This plate carries the electronics and camera head of a 1.15 kg robot. Datum: plate centre, x to the left, y to the rear, in mm.

- **Support:** M3 studs at (±38.5, ±25).
- **Controller pillars, M3:** (−18, −25.3), (−16.8, 22), (33.6, −20.7), (33.6, 7.3).
- **Radio pillars, M3:** (−93.5, −25.5), (−48, −25.5), (−93.5, 20.9), (−48, 13.7).
- **Camera base:** 32 × 38 mm, centred on (80.5, 0), with M2.5 screws at (67.3, −15.7) and (93.7, 15.7). A screwdriver must reach its pan screw from below at (80.5, 5).
- **Leads:** near x = 42 a motor plug, 11.8 × 4.8 mm, comes up. Near x = −41 a similar plug and a 9.8 mm round battery plug do.

Tyres turn 5 mm below the underside. People will lift the whole robot by one end of this plate. Stay within 210 × 75 mm. It must not short a board that touches it. 3,000 a year.

A flat, insulating plate with many holes is what a circuit-board shop makes, so the deck is bare 1.6 mm FR4, drilled and routed.

It measures 197 × 68.5 mm, which leaves 3.4 mm of board outside the outermost radio holes. Pillar holes are 3.2 mm and the camera base's are 2.7 mm. An 8 mm hole under the pan axis passes the screwdriver.

Two slots, 22 mm long across the deck, pass the leads. The left one is 8 mm wide; the right one is 11 mm, for the 9.8 mm battery plug. There is also a 26 × 4 mm slot near the left rear edge.

The weakest section is through the right slot and two support holes, where 41 mm of width is left. Lifting 11.3 N by the end, 60 mm away, gives 678 / 17.6 = 39 MPa, far below what FR4 bears.

The part in build123d (millimetres):

```python
"""Deck."""

from build123d import *

M25_CLEAR = 2.7
PILLAR_X = 38.5
PILLAR_Y = 25
PCB = 1.6
DECK_W, DECK_D, DECK_CORNER = 197, 68.5, 2.5
DECK_SLOTS = [(80, 28, 26, 4, 0), (42, 0, 22, 8, 90), (-41, 0, 22, 11, 90)]  # x, y, length, width, angle; the wide one passes the battery's plug
DECK_ACCESS_D = 8  # for the pan horn's screw
BOARD_HOLE_D = 3.2
BOARD_X, BOARD_Y = -32, -28.3
BOARD_HOLES = [(14, 3), (15.2, 50.3), (65.6, 7.6), (65.6, 35.6)]  # the controller's holes, from its corner at BOARD_X, BOARD_Y
RADIO_X = -70.7
RADIO_Y = -2.3
RADIO_HOLES = [(-22.8, -23.2), (22.7, -23.2), (-22.8, 23.2), (22.7, 16)]
PAN_X = 80.5
PAN_Y = 5
BASE_Y = -5
BASE_HOLES = [(sx * 13.2, BASE_Y + sy * 15.7) for sx, sy in ((-1, -1), (1, 1), (1, -1), (-1, 1))]  # the first two take screws
CUT = Mode.SUBTRACT


def rods(d, start, end, places=((0, 0),), plane=Plane.XY, taper=0, mode=Mode.ADD):
    """Round bosses or holes from one level of a plane to another."""
    with BuildSketch(plane.offset(start)) as circles:
        with Locations(*places):
            Circle(d / 2)
    extrude(circles.sketch, end - start, taper=taper, mode=mode)


PILLARS = [(sx * PILLAR_X, sy * PILLAR_Y) for sx in (-1, 1) for sy in (-1, 1)]
CONTROLLER_PILLARS = [(BOARD_X + x, BOARD_Y + y) for x, y in BOARD_HOLES]
RADIO_PILLARS = [(RADIO_X + x, RADIO_Y + y) for x, y in RADIO_HOLES]
BASE_SCREWS = [(PAN_X + x, PAN_Y + y) for x, y in BASE_HOLES[:2]]

with BuildPart() as deck:
    with BuildSketch():
        RectangleRounded(DECK_W, DECK_D, DECK_CORNER)
        for x, y, length, width, angle in DECK_SLOTS:
            with Locations((x, y)):
                SlotOverall(length, width, rotation=angle, mode=CUT)
    extrude(amount=PCB)
    rods(BOARD_HOLE_D, 0, PCB, PILLARS + CONTROLLER_PILLARS + RADIO_PILLARS, mode=CUT)
    rods(M25_CLEAR, 0, PCB, BASE_SCREWS, mode=CUT)
    rods(DECK_ACCESS_D, 0, PCB, [(PAN_X, PAN_Y)], mode=CUT)

result = deck.part
```
